Each suspension beam of a rover turns on a shaft in a bearing housing. This part carries the housing's outer end and closes the side of the structure under the floor. Datum: the shaft's axis, x fore and aft, y up; z = 0 on the housing's face, outward positive.

- Housing: spigot 60 across, 3 high; four M6 threads on a 52 square.
- Shaft: 38 across, turning.
- Floor at y = 47.5: M5 screws at x = ±60, ±85, reaching 12 deep.
- Sheet covers follow (±105.4, 47.5), (±105.4, 15), (±65, −55). Their M4 screws reach 6.5 deep: at y = 23.5 and 39.5 on the upright ends; 12, 31, 50 and 69 up each slope; x = ±15, ±45 below.
- All these screws lie at z = 5.
- Load: 2.6 kN up or down, with 1.1 kN fore or aft.
- Sand outside. 4 a year.

Threads in every edge and a true seat for the housing ask for a solid plate. It is milled from 6061-T6 and anodised. A folded sheet would have no depth for the edge screws.

Screws on the z = 5 line set the thickness at 10 mm, with the threads in the middle. An M5 then keeps 2.5 mm of metal on each side. The outline is the covers' own, with a 3 mm radius at the two lower corners, so the bent sheet lies flat.

The housing's spigot enters a 60 mm bore, 3.5 mm deep, and carries the load, 2.8 kN in all. Chamfers leave 2 mm of contact: 2,800/(60 × 2) = 23 MPa. The M6 screws only clamp. Their counterbores are 6 mm deep, which sinks the heads flush and leaves 4 mm under them. The shaft passes a 40 mm hole with 1 mm all round, small enough to shield what lies behind it.

The part in CadQuery (millimetres):

```python
"""Keel side plate."""

import math
import cadquery as cq

BODY_RISE = 50  # from the rocker pivot up to the body
EDGE = 0.5
PITCH = {3: 0.5, 4: 0.7, 5: 0.8, 6: 1, 8: 1.25}
CORE = {3: 2.5, 4: 3.3, 5: 4.2, 6: 5, 8: 6.8}
CLEAR = {3: 3.4, 4: 4.5, 5: 5.5, 6: 6.6, 8: 9}
COUNTERBORE = {5: 9.5, 6: 11, 8: 15}
SKIN_T = 1.5
FLOOR_T = 4
KEEL_TOP, KEEL_KNEE, KEEL_BOTTOM = BODY_RISE + SKIN_T - FLOOR_T, 15, -55
KEEL_FOOT, KEEL_SLOPE, KEEL_R = 65, 60, 3
KEEL_X = KEEL_FOOT + (KEEL_KNEE - KEEL_BOTTOM) / math.tan(math.radians(KEEL_SLOPE))
KEEL_OUTLINE = [(KEEL_X, KEEL_TOP), (-KEEL_X, KEEL_TOP), (-KEEL_X, KEEL_KNEE), (-KEEL_FOOT, KEEL_BOTTOM), (KEEL_FOOT, KEEL_BOTTOM), (KEEL_X, KEEL_KNEE)]
KEEL_SIDE_T = 10
KEEL_SCREWS = (-85, -60, 60, 85)
COVER_SCREWS = (12, 31, 50, 69)
BELLY_SCREWS = (-45, -15, 15, 45)
STRIP_H, STRIP_SCREWS = 32, (-8, 8)
STRIP_Z = KEEL_TOP - STRIP_H / 2
SHAFT_HOLE, PIVOT_SQUARE, PIVOT_SINK = 40, 52, 6
PIVOT_SPIGOT_D = 60
PIVOT_SPIGOT = 3


def facing(way, point):
    """A plane on the plate's edge whose normal points that way."""
    return cq.Plane(origin=point, xDir=(0, 0, 1), normal=way)


def drill(body, places, d, depth):
    for place in places:
        body = body.cut(cq.Workplane(place).circle(d / 2).extrude(-depth))
    return body


def pilot_depth(size, depth):
    return depth + 2 * PITCH[size]


def tap(body, places, size, depth):
    """Blind tapped holes, with their deeper core holes."""
    body = drill(body, places, size, depth)
    return drill(body, places, CORE[size], pilot_depth(size, depth))


KEEL_TAP, COVER_TAP = 13, 8


def on_slope(end, up, z):
    """A place on the keel's front or rear slope, in the plane of its plates."""
    c, s = math.cos(math.radians(KEEL_SLOPE)), math.sin(math.radians(KEEL_SLOPE))
    return facing((end * s, -c, 0), (end * (KEEL_FOOT + up * c), KEEL_BOTTOM + up * s, z))


def cover_holes(z):
    """The cover's screws into one plate: up both slopes and along the belly."""
    return [on_slope(end, up, z) for end in (-1, 1) for up in COVER_SCREWS] + [facing((0, -1, 0), (x, KEEL_BOTTOM, z)) for x in BELLY_SCREWS]


def keel_edge_holes(thickness):
    z = thickness / 2
    return ([facing((0, 1, 0), (x, KEEL_TOP, z)) for x in KEEL_SCREWS],
            cover_holes(z) + [facing((end, 0, 0), (end * KEEL_X, STRIP_Z + up, z)) for end in (-1, 1) for up in STRIP_SCREWS])


def keel_plate(thickness):
    top, covers = keel_edge_holes(thickness)
    plate = (
        cq.Workplane("XY")
        .polyline(KEEL_OUTLINE)
        .close()
        .extrude(thickness)
        .edges("|Z")
        .edges("<Y")
        .fillet(KEEL_R)
    )
    plate = tap(plate, top, 5, KEEL_TAP)
    return tap(plate, covers, 4, COVER_TAP)


result = (
    keel_plate(KEEL_SIDE_T)
    # A bore that takes a spigot, with the chamfer at its mouth
    .faces("<Z")
    .workplane(origin=(0, 0, 0))
    .hole(PIVOT_SPIGOT_D, PIVOT_SPIGOT + EDGE)
    .faces("<Z")
    .edges(cq.selectors.RadiusNthSelector(-1))
    .chamfer(EDGE)
    .faces(">Z")
    .workplane(origin=(0, 0, KEEL_SIDE_T))
    .hole(SHAFT_HOLE)
    .faces(">Z")
    .workplane(origin=(0, 0, KEEL_SIDE_T))
    .rect(PIVOT_SQUARE, PIVOT_SQUARE, forConstruction=True)
    .vertices()
    .cboreHole(CLEAR[6], COUNTERBORE[6], PIVOT_SINK)
)
```
